Please design the cover for the encoder end of our large servo motor. Three go on each robot, 1,200 a year.

The motor's end is an octagon, 174 mm across flats, with a flat gasket on it. Take the gasket's outer face as datum and the shaft's axis as centre. Four M4 threads lie on a 148 mm circle, in the middle of the diagonal flats. A 56 mm square circuit board sits in the centre, and its screw heads reach 10 mm above the datum.

The encoder lead plugs in parallel to the shaft, 72 mm from the axis toward one flat. Its socket snaps into a 16 mm hole in a 2.5 mm wall, has a 22 mm collar outside and reaches 8 mm inside. A thin lead runs from there to the board.

Expect coolant, oil, grinding dust and the odd knock.

1,200 a year of a hollow shape with a socket seat and screw wells suits injection moulding. PBT with 30% glass withstands oil and coolant, and is stiff enough to press on a gasket between only four screws.

The wall is 2.5 mm throughout, which is what the socket grips, and even walls cool evenly. Only round the screw wells does it thin to 1.75 mm.

An octagonal tray, 18 mm high, covers the motor's end. The screws sit in wells, so their heads bear on a floor just above the gasket and don't squeeze a tall wall. A raised box, 38 mm high, holds the socket and leaves its lead room to bend toward the board. Over the middle stands a dome, 96 mm across and 48 high.

All holes and wells run along the motor's axis and the sides have 3° of draft, so the tool opens straight, without slides. Rounded corners on the tray, box and dome, inside and out, keep knocks from starting cracks. A crack could also start at sharp corners in the screw wells, round their floors and where their walls meet the underside of the tray's roof, so these have a 0.5 mm radius. Of the 8.4 mm floors, 7.4 mm stays flat, and the 7 mm screw heads fit on that.

CAD program (FreeCAD, mm):

```python
"""Main cap."""

import math
import FreeCAD as App
import Part
from FreeCAD import Vector

UP = Vector(0, 0, 1)
M4_CLEAR = 4.5
MOTOR_WIDTH, MOTOR_DOME = 174, 96
CAP_WALL, CAP_TRAY, CAP_DOME, CAP_LUMP, CAP_DRAFT, CAP_BLEND, PLUG_D = 2.5, 18, 48, 38, 3, 1.5, 16
WELL_ROUND = 0.5  # in the screw wells' corners, where a crack could start; the screw heads leave room for no more than 0.7


def polar(r, angle):
    return r * math.cos(math.radians(angle)), r * math.sin(math.radians(angle))


def box(x0, y0, x1, y1, r):
    return [(x0, y0, r), (x1, y0, r), (x1, y1, r), (x0, y1, r)]


def octagon(width, r):
    return [(*polar(width / 2 / math.cos(math.radians(22.5)), 22.5 + 45 * k), r) for k in range(8)]


def outline(points, z, shrink=0):
    """The wire of a plan with rounded corners (x, y, radius) at height z, moved inwards by shrink."""
    arcs = []
    for before, here, after in zip(points[-1:] + points[:-1], points, points[1:] + points[:1]):
        p, r = Vector(here[0], here[1], z), here[2]
        u = (Vector(before[0], before[1], z) - p).normalize()
        v = (Vector(after[0], after[1], z) - p).normalize()
        half, inward = u.getAngle(v) / 2, (u + v).normalize()
        centre = p + inward * (r / math.sin(half))
        ends = p + u * (r / math.tan(half)), centre - inward * r, p + v * (r / math.tan(half))
        arcs.append([centre + (q - centre) * ((r - shrink) / r) for q in ends])
    edges = []
    for (a, mid, b), following in zip(arcs, arcs[1:] + arcs[:1]):
        edges.append(Part.Arc(a, mid, b).toShape())
        edges.append(Part.LineSegment(b, following[0]).toShape())
    return Part.Wire(edges)


def upright(points, height, draft, edge):
    """Extrudes a plan (x, y) up from z = 0, with draft and a rounded far edge."""
    shrink = height * math.tan(math.radians(draft))
    piece = Part.makeLoft([outline(points, 0), outline(points, height, shrink)], True, True)
    return piece.makeFillet(edge, [e for e in piece.Edges if e.CenterOfMass.z > height - 0.001])


def seam(form, piece, joined):
    """The edges above the base where the surfaces of form and piece meet."""
    edges = []
    for e in joined.Edges:
        mid = e.valueAt((e.FirstParameter + e.LastParameter) / 2)
        if mid.z > 0.1 and all(s.Shells[0].distToShape(Part.Vertex(mid))[0] < 0.001 for s in (form, piece)):
            edges.append(e)
    return edges


def cap_points():
    return [Vector(*polar(MOTOR_WIDTH / 2 - 13, 45 + 90 * k), 0) for k in range(4)]


def encoder_plug():
    return Vector(0, 15 - MOTOR_WIDTH / 2, 0)


def cap_form(inset):
    """The encoder cap's outer form, or with an inset the room under it."""
    w, plug = MOTOR_WIDTH, encoder_plug()
    form = upright(octagon(MOTOR_DOME - 2 * inset, 12 - inset), CAP_DOME - inset, CAP_DRAFT, 6 - inset)
    for plan, height in (
        (box(-24 + inset, plug.y - 16 + inset, 24 - inset, 0, 7 - inset), CAP_LUMP),
        (octagon(w - 2 * inset, 8 - inset), CAP_TRAY),
    ):
        piece = upright(plan, height - inset, CAP_DRAFT, 4 - inset)
        joined = form.fuse(piece).removeSplitter()
        form = joined.makeFillet(CAP_BLEND + inset, seam(form, piece, joined))
    for p in cap_points():
        wall = 0.7 * inset
        floor = CAP_WALL - inset
        well = Part.makeCone(4.2 + wall, 4.8 + wall, CAP_TRAY - floor, p + UP * floor)
        if not inset:
            well = well.makeFillet(WELL_ROUND, [e for e in well.Edges if abs(e.CenterOfMass.z - floor) < 0.001])
        form = form.cut(well)
        if inset:  # round the edge where the well's wall meets the tray's roof
            roof = p + UP * (CAP_TRAY - inset)
            form = form.makeFillet(WELL_ROUND, [e for e in form.Edges if (e.CenterOfMass - roof).Length < 0.01])
    return form


def cap_openings():
    holes = [Part.makeCylinder(M4_CLEAR / 2, CAP_WALL, p) for p in cap_points()]
    return [*holes, Part.makeCylinder(PLUG_D / 2, CAP_WALL, encoder_plug() + UP * (CAP_LUMP - CAP_WALL))]


cap = cap_form(0).cut(cap_form(CAP_WALL))
for opening in cap_openings():
    cap = cap.cut(opening)

result = cap
Part.show(result)
```
